The right-hand grip of a haptic device has a moving finger rest, driven by a small motor through a 0.27 mm wire rope without play. Design the lever between them. Everything is measured from its pivot.

- The pivot is a fixed 6 mm post, with two flanged bearings of 10 mm outside diameter and 3 mm width. The width includes the flange, 11.2 mm across and 0.6 mm thick, at the outer end.
- The finger rest is centred 53 mm from the pivot and hangs under the lever. Two 2.2 mm tapping screws hold it from above, 23 mm apart, on a line that passes the pivot's centre by 0.5 mm on the side away from the capstan.
- The finger swings through 27°.
- The motor's 4.5 mm capstan stands 47.7 mm from the pivot, 36° round from the finger at mid-stroke. The rope lies in its fine thread, with the rope's centre on a 4.28 mm circle.
- A fixed 3 mm stop pin stands at a 12 mm radius in almost the same direction.
- Near the capstan, 8.5 mm of height is free. Round the pivot there is 20 mm.
- The motor gives 0.022 N m lasting. The finger needs 7 N, and may see 13 N at peak.
- The rope must be tightened from outside. 20 a year.

The finger needs 7 N x 0.053 m = 0.37 N m, so the rope must gear the motor up by at least 17. A rim of 44.5 mm radius gives 20.85 and still leaves 0.9 mm to the capstan.

Only a 3 mm rim and a straight bar are kept of the sector, to save mass. Rope holes at 49° from each other leave the capstan rim to run on over the full 27°. A threaded cross hole in the bar takes the tension peg.

The lever is 5.5 mm thick, within the free height. The hub is 15 mm long, which sets the bearings' centres 13 mm apart against tilting. The stop pin stands between the bar and a short spur on the hub, so one pin ends the stroke both ways.

At the peg hole 13 N causes 13 N x 21 mm / 20.4 mm³, about 13 MPa. The rim is stressed more, as only the bar's end of it is held. The rope is set to 13 N and the finger's peak adds 15 N. At the end of the stroke this bends the rim at the rope hole near the bar with 28 N x 17 mm / 6.75 mm³, about 70 MPa. 6061-T6 aluminium yields at about 275 MPa, so it is ample. It is milled from plate in two set-ups. The cross holes follow in a jig.

The part in OpenSCAD (millimetres):

```openscad
/* Finger lever. About its pivot, the finger toward -x. A bearing sits in each end of the hub. With hand = -1 the two rope holes swap heights, for the left-hand lever, which is then mirrored. */

$fn = 96;
eps = 0.01;

ROPE_HOLE = 1;
ROPE_MOUTH = 1.6;
LEVER_STOP_R = 12;
LEVER_ARC = 44.5;
LEVER_STROKE = 27;
CUP_SCREWS = [-64.5, -41.5];
LEVER_T = 5.5;
LEVER_HUB_D = 16;
LEVER_HUB_L = 15;
LEVER_BAR = [-3, 4];
LEVER_RIM = 3;
LEVER_ANCHORS = [190, 239];
LEVER_LANE = 1.1;
LEVER_PEG_X = -32;
MF106_SEAT = 9.99;
PIN_D = 3;
CLEARANCE = 2.4;  // for M2

function polar(r, degrees) = [r * cos(degrees), r * sin(degrees)];

module patch(u0, u1, v0, v1, r) {
    translate([u0 + r, v0 + r])
        offset(r = r)
            square([u1 - u0 - 2 * r, v1 - v0 - 2 * r]);
}

// A through bore for a bearing or shaft, with a lead-in at each mouth.
module seat(d, depth, lead = 0.3) {
    translate([0, 0, -eps])
        cylinder(d = d, h = depth + 2 * eps);
    translate([0, 0, -eps])
        cylinder(d1 = d + 2 * (lead + eps), d2 = d, h = lead + eps);
    translate([0, 0, depth - lead])
        cylinder(d1 = d, d2 = d + 2 * (lead + eps), h = lead + eps);
}

// With its mouth broken, so that the rope isn't nicked.
module rope_hole(depth) {
    lead = (ROPE_MOUTH - ROPE_HOLE) / 2;
    translate([0, 0, -eps])
        cylinder(d = ROPE_HOLE, h = depth + eps);
    translate([0, 0, -eps])
        cylinder(d1 = ROPE_MOUTH + 2 * eps, d2 = ROPE_HOLE, h = lead + eps);
}

LEVER_STOP = 180 + asin((PIN_D / 2 - LEVER_BAR[0]) / LEVER_STOP_R) + LEVER_STROKE / 2;  // the pin's bearing from the lever's pivot
hand = 1;

hub = LEVER_HUB_D / 2;
inner = LEVER_ARC - LEVER_RIM;

module rim() {
    intersection() {
        difference() {
            circle(LEVER_ARC, $fn = 360);
            circle(inner, $fn = 360);
        }
        polygon([
            [0, 0],
            polar(70, 180),
            polar(70, 225),
            polar(LEVER_ARC + 1, LEVER_ANCHORS[1] + 6.5),
            polar(inner - 1, LEVER_ANCHORS[1] + 1)
        ]);
    }
}

module plan() {
    // rounds the inner corners at the rim, the hub and the spur
    offset(r = -2.5) offset(delta = 2.5) {
        rim();
        patch(CUP_SCREWS[0] - 3.5, 0, LEVER_BAR[0], LEVER_BAR[1], 2);
        circle(hub);
        // the stop pin stands between the spur and the bar
        rotate(LEVER_STOP + LEVER_STROKE / 2)
            translate([0, PIN_D / 2])
                square([LEVER_STOP_R + 1.5, 5.5 - PIN_D / 2]);
    }
}

module lever() {
    difference() {
        union() {
            linear_extrude(LEVER_T) plan();
            translate([0, 0, LEVER_T - eps])
                cylinder(r = hub, h = LEVER_HUB_L - LEVER_T + eps);
        }

        seat(MF106_SEAT, LEVER_HUB_L);

        for (x = CUP_SCREWS)
            translate([x, 0.5, -eps])
                cylinder(d = CLEARANCE, h = LEVER_T + 2 * eps);

        for (i = [0, 1]) {
            side = [-1, 1][i];
            rotate(LEVER_ANCHORS[i])
                translate([LEVER_ARC, 0, LEVER_T / 2 - hand * side * LEVER_LANE])
                    rotate([0, -90, 0])
                        rope_hole(LEVER_RIM + 0.5);
        }

        translate([LEVER_PEG_X, LEVER_BAR[0] - eps, LEVER_T / 2])
            rotate([-90, 0, 0])
                cylinder(d = 3, h = LEVER_BAR[1] - LEVER_BAR[0] + 2 * eps);
    }
}

lever();
```
